- Job: the base plate of a palm-sized four-wheel robot. It carries four motors underneath and a top plate above.
- Datum: plate centre, x forward, y left.
- Motors: flats 10 mm apart, one lying on the underside. Shafts run along y at x = ±24. Each is held by two M2 screws at y = ±16, 9.25 mm either side of its shaft line.
- Top plate: stands on M3 hexagon spacers, 4.6 mm across flats, at (±40, 0) and (0, ±16).
- Tyres: inner faces at y = ±27, rising past this plate.
- Eight motor leads come up at the centre through a rubber grommet made for an 8 mm hole and a 1 mm panel.
- Customers need four free M3 points, and must pass 8 mm straps through ahead of and behind the centre.
- Load: up to 27.2 N upward from the two wheels on each side, at y = ±36. About 50 N of this comes down through the spacers.
- Indoors, handled by children, no rust. Keep it light.
- 3,000 a year.

The plate has to pass between the tyres and still give the motors a flat seat. I make it 90 x 46 mm, which leaves 4 mm to each tyre.

It is stainless 304, 0.76 mm thick, laser cut and tumbled. It needs no coating, and tumbling takes the burr off edges that children touch. Corners are R3.

Clearance holes are 2.4 mm for the eight M2 screws and 3.4 mm for the spacers and four spare points at (±40, ±16). The centre hole is 8 mm for the grommet. Two 20 x 10 mm slots at x = ±23 pass the straps.

The slots cost strength. Along y = 0 only 90 - 40 - 8 - 6.8 = 35.2 mm of sheet is left. If the side spacers carry the 50 N, the moment is 27.2 x 36 - 25 x 16 = 579 N mm, which gives 171 MPa against a yield of about 205 MPa. Load reaching the end spacers raises that, so it needs a test. Sheet of 1.0 mm is the fallback, for 7 g more.

The part in FreeCAD (millimetres):

```python
"""Lower deck."""

import FreeCAD as App
import Part
from FreeCAD import Vector

WHEELBASE = 48
SHEET = 0.76  # 22 gauge
DECK_L = 90
LOWER_W = 46
DECK_CORNER = 3
SLOT_L, SLOT_W, SLOT_CORNER = 20, 10, 3
SLOT_X = 23
M3_HOLE = 3.4
M2_HOLE = 2.4
GROMMET_HOLE = 8  # in the middle of the lower deck
END_ROW_X = 40  # the row of holes along each end
INNER_ROW_Y = 16  # side standoffs, clamp screws and inner spare holes
CLAMP_PITCH = 18.5
CORNERS = {"front left": (1, 1), "rear left": (-1, 1), "rear right": (-1, -1), "front right": (1, -1)}
STANDOFF_AT = [(END_ROW_X, 0), (0, INNER_ROW_Y), (-END_ROW_X, 0), (0, -INNER_ROW_Y)]
INNER_SPARE_AT = [(i * END_ROW_X, j * INNER_ROW_Y) for i, j in CORNERS.values()]
SLOT_AT = [(SLOT_X, 0), (-SLOT_X, 0)]
CLAMP_SCREW_AT = [(i * WHEELBASE / 2 + k * CLAMP_PITCH / 2, j * INNER_ROW_Y) for i, j in CORNERS.values() for k in (1, -1)]


def rounded_plate(length, width, corner, x=0, y=0):
    """A plate of sheet thickness with rounded corners, centred on x, y."""
    plate = Part.makeBox(length, width, SHEET, Vector(x - length / 2, y - width / 2, 0))
    upright = [e for e in plate.Edges if e.BoundBox.ZLength > SHEET / 2]
    return plate.makeFillet(corner, upright)


def hole(diameter, x=0, y=0):
    """A cutter through the sheet at x, y."""
    return Part.makeCylinder(diameter / 2, SHEET + 2, Vector(x, y, -1))


deck = rounded_plate(DECK_L, LOWER_W, DECK_CORNER)
cutters = [rounded_plate(SLOT_L, SLOT_W, SLOT_CORNER, x, y) for x, y in SLOT_AT]
cutters.append(hole(GROMMET_HOLE))
cutters += [hole(M3_HOLE, x, y) for x, y in STANDOFF_AT + INNER_SPARE_AT]
cutters += [hole(M2_HOLE, x, y) for x, y in CLAMP_SCREW_AT]

result = deck.cut(cutters)
Part.show(result)
```
